- Piston of a flat double-acting air cylinder; pulls and pushes a central stem.
- Datum: the stem's end face, z 0, with the piston at its upper stop.
- Stem: 28 mm outside, ground bore 20 mm and 17 deep, with a lead-in 3.3 long that opens to 22.4. An M10 screw comes down through it to z 6.1.
- Cylinder: bore 135 mm. Its end face lies at z 0 inside 98 mm diameter and at z 1.5 outside it.
- Cover, after 17 mm of travel: flat at z −28 inside 100 mm diameter, then rising to z −23.3 at 122 mm and beyond.
- 9 bar from either side: 12.3 kN down, 12.9 kN up. It stops against the cylinder's end and the cover.
- Greased; filtered air.
- 600 a year.

Cylinder end and cover leave 11 mm at the middle and less at the rim, so the disc must be thin and strong: 42CrMo4, turned, blackened.

The pressure acts at a mean radius of 47 mm and the spigot holds it at 10 mm. Taken as separate strips, without help from the ring stiffness, that is 12,300 x 37 / (2π x 10) = 7,200 N mm per mm, or about 360 MPa at 11 mm thickness. Further out less is needed, so the underside tapers to a 7 mm rim.

The rim has one groove, 130 mm at its floor, for a 3 mm O-ring. The top is dished to follow the step in the cylinder's end.

A 16 mm long spigot centres the disc in the stem, with a small ring to seal the joint. The screw clamps the two together and carries the closing pull. Two 5 mm holes underneath take a pin spanner while it is tightened.

The model, in FreeCAD:

```python
"""Piston disc. On the shoulder that the stem stands on."""

import math
import FreeCAD as App
import Part
from FreeCAD import Vector

ENTRY = 0.5  # chamfer at the spigot's tip
BORE = 135
DISC_T, DISC_DISH, DISC_RIM, DISC_GAP, DISC_D = 11, 1.5, 7, 0.5, 134.7  # the disc is dished round its boss
DISC_BOSS_D, DISC_PAD_D, DISC_RECESS_D, DISC_CONE_D, DISC_R = 44, 60, 100, 116, 1
DISC_GROOVE_D, DISC_GROOVE_W, DISC_LAND = 130, 3.9, 1.8
SPANNER_D, SPANNER_DEPTH, SPANNER_PITCH = 5, 4, 40  # a pin spanner holds the disc while its screw is tightened
PILOT_D, PILOT_L, PILOT_PLAY = 20, 16, 0.03  # the disc's spigot centres it in the stem's ground bore
PILOT_FOOT_D = 20.2
JOINT_GROOVE_D, JOINT_GROOVE_W, JOINT_GROOVE_Z = 16.8, 2.6, 6
SMALL_CHAMFER = 0.3
PILOT_TAP = (10, 1.5, 12.5, 15)
POINT = 140  # drills' point angle


def polyline(*outline):
    """Straight lines through (radius, z) corners."""
    return Part.makePolygon([Vector(x, 0, z) for x, z in outline])


def revolved(wire):
    return Part.Face(wire).revolve(Vector(0, 0, 0), Vector(0, 0, 1), 360)


def turned(*outline):
    """A solid of revolution about Z, from (radius, z) corners."""
    return revolved(polyline(*outline, outline[0]))


def point(d):
    return d / 2 / math.tan(math.radians(POINT / 2))


def drilled(d, depth):
    """A blind hole down from z = 0, with the drill's point."""
    return turned((0, 0), (d / 2, 0), (d / 2, -depth), (0, -depth - point(d)))


def tap_drill(d, pitch):
    return round((d - pitch) * 20) / 20


def tapped(d, pitch, thread, depth):
    """A blind tapped hole down from z = 0."""
    core = tap_drill(d, pitch)
    return turned((0, 0), (d / 2, 0), (d / 2, -thread), (core / 2, -thread), (core / 2, -depth), (0, -depth - point(core)))


def circles(shape, d, z):
    """The round edges of a diameter at a height."""
    return [e for e in shape.Edges if isinstance(e.Curve, Part.Circle)
            and abs(2 * e.Curve.Radius - d) + abs(e.Curve.Center.z - z) < 0.001]


def underneath(spots, z):
    """Places that face down."""
    return [App.Placement(Vector(x, y, z), App.Rotation(Vector(1, 0, 0), 180)) for x, y in spots]


RIM_TOP = DISC_DISH - DISC_GAP
DISC_GROOVE_Z = RIM_TOP - DISC_LAND - DISC_GROOVE_W / 2

r, pilot, recess, low = DISC_D / 2, (PILOT_D - PILOT_PLAY) / 2, DISC_RECESS_D / 2, RIM_TOP - DISC_RIM
foot = PILOT_FOOT_D / 2 + DISC_R
outline = polyline(
    (foot - DISC_R, DISC_R), (pilot, RIM_TOP), (pilot, PILOT_L - ENTRY), (pilot - ENTRY, PILOT_L), (0, PILOT_L),
    (0, -DISC_T), (DISC_PAD_D / 2, -DISC_T), (DISC_CONE_D / 2, low), (r - SMALL_CHAMFER, low), (r, low + SMALL_CHAMFER), (r, RIM_TOP - DISC_GAP),
    (r - DISC_GAP, RIM_TOP), (recess, RIM_TOP), (recess, -DISC_GAP), (DISC_BOSS_D / 2 + DISC_GAP, -DISC_GAP), (DISC_BOSS_D / 2, 0), (foot, 0))
# spigot, with a round foot
k = DISC_R * math.sqrt(0.5)
foot_arc = Part.Arc(Vector(foot, 0, 0), Vector(foot - k, 0, DISC_R - k), Vector(foot - DISC_R, 0, DISC_R)).toShape()
disc = revolved(Part.Wire(outline.Edges + [foot_arc]))
disc = disc.makeFillet(DISC_R, circles(disc, DISC_RECESS_D, -DISC_GAP))

for outside, d, width, z in ((BORE, DISC_GROOVE_D, DISC_GROOVE_W, DISC_GROOVE_Z), (PILOT_D, JOINT_GROOVE_D, JOINT_GROOVE_W, JOINT_GROOVE_Z)):
    base = Vector(0, 0, z - width / 2)
    ring = Part.makeCylinder(outside / 2, width, base).cut(Part.makeCylinder(d / 2, width, base))
    disc = disc.cut(ring)

disc = disc.cut(tapped(*PILOT_TAP).translated(Vector(0, 0, PILOT_L)))
for place in underneath([(s * SPANNER_PITCH / 2, 0) for s in (-1, 1)], -DISC_T):
    disc = disc.cut(drilled(SPANNER_D, SPANNER_DEPTH).transformed(place.toMatrix()))

result = disc
Part.show(result)
```
